A row of three spur gears runs in a greased pocket on the side of a robot's wrist, and this lid closes it. It also supports one end of the middle gear's pin.

Origin on the housing's face, at the first gear's axis; x points toward the tool. The pocket reaches from x -44 to 156 and is 88 high. The face round it runs from x -62 to 168, 124 high, and the lid is bedded on it in liquid gasket. M5 threads lie at x -25, 35, 95 and 150, each at ±50, and one at (-52, 0). The pin stands at (60, 0); its 16 mm tip projects 3.8 mm beyond the face. At peak torque the tip pushes sideways with about 1.2 kN, in either direction. Keep it light, since it rides at the end of the arm. 400 a year.

Since the pin leans on it, the lid is a machine part and not just sheet. I mill it from 6 mm 6061-T6, a third of steel's weight.

The pin's seat is a blind bore, 16 mm across and 4 deep, which leaves a 2 mm floor, so grease stays in and the pin can't work its way out. With the lead-ins taken off, about 2.8 mm of length carries the load: 1,200 / (16 x 2.8) = 27 MPa, low for this alloy.

The outline follows the housing's face, 230 x 124, with 45 mm radii at the rear and 16 at the front, so no edge overhangs to catch a hose. Nine 5.5 holes match the threads, no more than 60 mm apart along the sides, which keeps the joint pressed evenly there. Across the front end they are 100 mm apart, so the joint is pressed less in the middle, and the liquid gasket has to seal it. The inside is otherwise flat and needs no second set-up.

CAD program (build123d, mm):

```python
"""Side cover."""

import math
from typing import NamedTuple
from build123d import *

class Seat(NamedTuple):
    """A machined round face or bore, from `over` above its plane to `depth` below; `cored` is open before."""
    plane: Plane
    d: float
    depth: float = 0
    cored: float = 0
    over: float = 0
    fit: bool = False


class Flat(NamedTuple):
    """A machined pad, pocket or keyseat, w by h with corners r; with `rim`, only a band that wide has metal."""
    plane: Plane
    w: float
    h: float
    r: float
    depth: float = 0
    over: float = 0
    rim: float = 0


class Spigot(NamedTuple):
    """A pilot of diameter d that is left standing on a machined shoulder; `over` is the stock on the shoulder, if less than the height."""
    plane: Plane
    d: float
    height: float
    outside: float
    over: float = 0


class Holes(NamedTuple):
    """Like holes: drill d and depth, the screw's size, the thread's depth, the counterbore's depth."""
    plane: Plane
    at: list
    d: float
    depth: float
    screw: int = 0
    thread: float = 0
    sink: float = 0
    reamed: bool = False


class Sheet(NamedTuple):
    """A face of a sheet piece: corners (x, y, radius), holes (x, y, d), flanges (edge, angle, Sheet), windows."""
    corners: list
    holes: list = ()
    flanges: list = ()
    windows: list = ()


WAYS = {"+X": (1, 0, 0), "-X": (-1, 0, 0), "+Y": (0, 1, 0), "-Y": (0, -1, 0), "+Z": (0, 0, 1), "-Z": (0, 0, -1)}
CLEARANCE = {3: 3.4, 4: 4.5, 5: 5.5, 6: 6.6, 8: 9, 10: 11, 12: 13.5, 16: 17.5, 20: 22}
COUNTERBORE = {5: 10, 6: 11, 8: 15, 10: 18, 12: 20, 16: 26, 20: 33}


def facing(way, x=0, y=0, z=0, across=None):
    return Plane((x, y, z), x_dir=WAYS[across or ("+Y" if "X" in way else "+X")], z_dir=WAYS[way])


def grid(xs, ys):
    return [(x, y) for x in xs for y in ys]


def both(size):
    return -size, size


def rect(x0, x1, y0, y1, r=0):
    return [(x0, y0, r), (x1, y0, r), (x1, y1, r), (x0, y1, r)]


def steps(start, *lands):
    """(diameter, z) of a stepped shaft or bore; each land is (diameter, where it ends)."""
    starts = [start, *(end for _, end in lands)]
    return [point for z, (d, end) in zip(starts, lands) for point in ((d, z), (d, end))]


def pierced(at, screw):
    return [(x, y, CLEARANCE[screw]) for x, y in at]


LEAD_IN = 0.5
LEG_W = 124
J6_X, CROSS_X = 170, 120
IDLER_TIP = 16
IDLER_TIP_L = 4
SIDE_COVER_T = 6
SIDE_COVER_FIXINGS = grid((-25, 35, 95, 150), both(50)) + [(-52, 0)]
LEG_OUTLINE = [(-LEG_W / 2, -LEG_W / 2, 45), (J6_X - 2, -LEG_W / 2, 16), (J6_X - 2, LEG_W / 2, 16), (-LEG_W / 2, LEG_W / 2, 45)]
SIDE_COVER = Sheet(LEG_OUTLINE, pierced(SIDE_COVER_FIXINGS, 5))
SIDE_COVER_SEAT = Seat(facing("-Z", CROSS_X / 2), IDLER_TIP, IDLER_TIP_L, fit=True)


def outline(plane, corners):
    """A sketch on the plane, from corners (x, y) or (x, y, radius)."""
    with BuildSketch(mode=Mode.PRIVATE) as sketch:
        Polygon(*[corner[:2] for corner in corners], align=None)
        for r in {corner[2] for corner in corners if corner[2:] and corner[2]}:
            spots = [corner[:2] for corner in corners if corner[2:] == (r,)]
            fillet([v for v in sketch.vertices() if any(math.dist((v.X, v.Y), spot) < 1e-4 for spot in spots)], r)
    return plane * sketch.sketch


def slab(plane, corners, height, draft=0, mode=Mode.ADD):
    """Extrudes an outline off its plane; with draft it narrows on the way."""
    extrude(outline(plane, corners), abs(height), dir=plane.z_dir * math.copysign(1, height), taper=draft, mode=mode)


def spin(plane, section, mode=Mode.ADD):
    """Revolves a closed section (radius, z) about the plane's normal."""
    side = Plane(plane.origin, x_dir=plane.x_dir, z_dir=-plane.y_dir)
    revolve(outline(side, section), Axis(plane.origin, plane.z_dir), mode=mode)


def barrel(plane, stations, mode=Mode.ADD):
    """A solid of revolution through stations (diameter, z)."""
    spin(plane, [(0, stations[0][1]), *[(d / 2, *rest) for d, *rest in stations], (0, stations[-1][1])], mode)


def disc(plane, d, z0, z1, mode=Mode.ADD, at=((0, 0),)):
    with Locations(*[plane.location * Pos(x, y, (z0 + z1) / 2) for x, y in at]):
        Cylinder(d / 2, abs(z1 - z0), mode=mode)


def bore(plane, d, z0, z1, at=((0, 0),)):
    disc(plane, d, z0, z1, Mode.SUBTRACT, at)


def hole(cut):
    """The room that one drilled, tapped or counterbored hole takes."""
    lands = [(cut.d, -cut.thread), (cut.screw, 0)] if cut.thread else [(cut.d, -cut.sink)]
    with BuildPart(mode=Mode.PRIVATE) as room:
        barrel(Plane.XY, steps(-cut.depth, *lands, *([(COUNTERBORE[cut.screw], 20)] if cut.sink else [])))
    return room.part


def machine(*cuts):
    """Takes seats, flats and holes out of the piece that is being built."""
    for cut in cuts:
        if isinstance(cut, Seat):
            mouth = [(cut.d, -LEAD_IN), (cut.d + 2 * LEAD_IN, 0)] if cut.fit else [(cut.d, cut.over)]
            barrel(cut.plane, [(cut.d, -cut.depth), *mouth], Mode.SUBTRACT)
        elif isinstance(cut, Spigot):
            spin(cut.plane, rect(cut.d / 2, cut.outside / 2, 0, cut.height + 1), Mode.SUBTRACT)
        elif isinstance(cut, Flat):
            with BuildSketch(cut.plane.offset(cut.over), mode=Mode.PRIVATE) as pocket:
                SlotOverall(cut.w, cut.h) if 2 * cut.r == cut.h else RectangleRounded(cut.w, cut.h, cut.r)
            extrude(pocket.sketch, -cut.over - cut.depth, mode=Mode.SUBTRACT)
    for cut in cuts:
        if isinstance(cut, Holes):
            tool = hole(cut)
            add([cut.plane.location * Pos(*at) * tool for at in cut.at], mode=Mode.SUBTRACT)


def fold(sheet, t, plane=Plane.XY):
    """A face of sheet t thick with its flanges, bent to an inner radius of t."""
    slab(plane, sheet.corners, t)
    for d in {hole[2] for hole in sheet.holes}:
        bore(plane, d, 0, t, [hole[:2] for hole in sheet.holes if hole[2] == d])
    for window in sheet.windows:
        slab(plane, window, t, mode=Mode.SUBTRACT)
    for edge, angle, flange in sheet.flanges:
        a, b = (plane.from_local_coords(sheet.corners[i % len(sheet.corners)][:2]) for i in (edge, edge + 1))
        root = Plane(b, x_dir=a - b, z_dir=plane.z_dir)
        centre = 2 * t if angle > 0 else -t
        end = outline(Plane(b, x_dir=a - b, z_dir=-root.y_dir), rect(0, (a - b).length, 0, t))
        revolve(end, Axis(b + plane.z_dir * centre, root.x_dir * angle), abs(angle))
        fold(flange, t, Plane(root.location * Pos(0, 0, centre) * Rot(angle, 0, 0) * Pos(0, 0, -centre)))


def sheet_piece(sheet, t, *cuts):
    with BuildPart() as piece:
        fold(sheet, t)
        machine(*cuts)
    return piece.part


result = sheet_piece(SIDE_COVER, SIDE_COVER_T, SIDE_COVER_SEAT)
```
